- Covers the end of a flighted belt where it runs outside the cell's clear guard, so that no hand reaches it.
- Datum: the guard's inner face, distances outward; heights from the belt's shaft.
- The guard is 5 mm thick; its opening reaches up to 116.
- Flights sweep up to height 104 and out to 215. The conveyor's end cover reaches 228.
- Two support bars, 20 mm wide, lie 172 mm either side of the lane's middle, top at 110, with screw places for M5 at 28 and 198. The conveyor's sides reach 182 mm from the middle.
- A flat pan, underside at -162, closes the bottom and meets this part's end wall.
- Load: a leaning hand, taken as 200 N; it must not touch the flights.
- Food hall, wiped down. 60 a year.

A hand leaning on the top sets the thickness. Between the bars the top spans 324 mm and is 238 mm long. In 2 mm stainless it sags 200 x 324³ / (48 x 193,000 x 159) = 4.6 mm, and the flights pass 6 mm below. A 1.5 mm sheet would sag about 11 mm and touch. Close to the guard the edge is free and gives more, so that spot needs a push test.

One laser-cut blank with one fold makes the top and the end wall. It is 364 mm wide, flush with the conveyor's sides, which close the flanks together with the bars. The top starts 5 mm inside the guard and passes 4 mm under the opening's edge, a slot too narrow for a finger. The end wall stands 3 mm off the end cover and runs down to the pan, which is welded to it.

Four 5.5 mm holes take the screws into the bars. The cut edges have a 0.25 mm chamfer, because hands meet them.

The model, in CadQuery:

```python
"""Collator hood. With its pan it shuts in the part of the belt that runs outside the guard.

x = 0 is the conveyor's middle; the guard's inner face lies at x = -572, and outward is -x. z = 0 is the belt's shaft.
"""

import cadquery as cq

CELL = 1500
OUTER = CELL / 2
GUARD_T = 5
LANE = 292
COLLATOR_X = -178
COLLATOR_SHIFT = 23
COLLATOR_END = 818
COLLATOR_LOW = -160
COLLATOR_HIGH = 102
COLLATOR_LIP = 36
COVER_T = 2
HOOD_BAR, HOOD_PLAY, HOOD_SCREW_XS = (20, 8), 3, (-770, -600)
SHEET = 2
CLEAR = {3: 3.4, 4: 4.5, 5: 5.5, 6: 6.6, 8: 9, 10: 11, 12: 13.5, 16: 17.5}
EDGE_BREAK = 0.25  # on sheet edges that a hand meets
SIDES = (-1, 1)

FENCE_Y = COLLATOR_LIP - 10
HOOD_XS = (COLLATOR_SHIFT - COLLATOR_END, GUARD_T - OUTER - COLLATOR_X)  # from the sides' ends to inside the guard
HOOD_END = HOOD_XS[0] - 2.5 * COVER_T - HOOD_PLAY
HOOD_SCREWS = [(x, s * (LANE / 2 + FENCE_Y)) for x in HOOD_SCREW_XS for s in SIDES]

# The sheet's inner faces
x, top = HOOD_END, COLLATOR_HIGH + HOOD_BAR[1]
low = COLLATOR_LOW - SHEET

hood = (
    cq.Workplane("XZ")
    .polyline([
        (HOOD_XS[1], top),
        (HOOD_XS[1], top + SHEET),
        (x - SHEET, top + SHEET),
        (x - SHEET, low),
        (x, low),
        (x, top),
    ])
    .close()
    .extrude(LANE / 2 + COLLATOR_LIP, both=True)
)

# Bent at an inside radius of 1.5 SHEET
hood = hood.edges("<X and >Z").fillet(2.5 * SHEET)
hood = hood.edges(cq.selectors.NearestToPointSelector((x, 0, top))).fillet(1.5 * SHEET)

# All cut edges, but not the bend's tangent lines
hood = hood.edges("(not |Y) or >X or <Z").chamfer(EDGE_BREAK)

screw_holes = (
    cq.Workplane("XY", origin=(0, 0, top))
    .pushPoints(HOOD_SCREWS)
    .circle(CLEAR[5] / 2)
    .extrude(SHEET)
)

result = hood.cut(screw_holes)
```
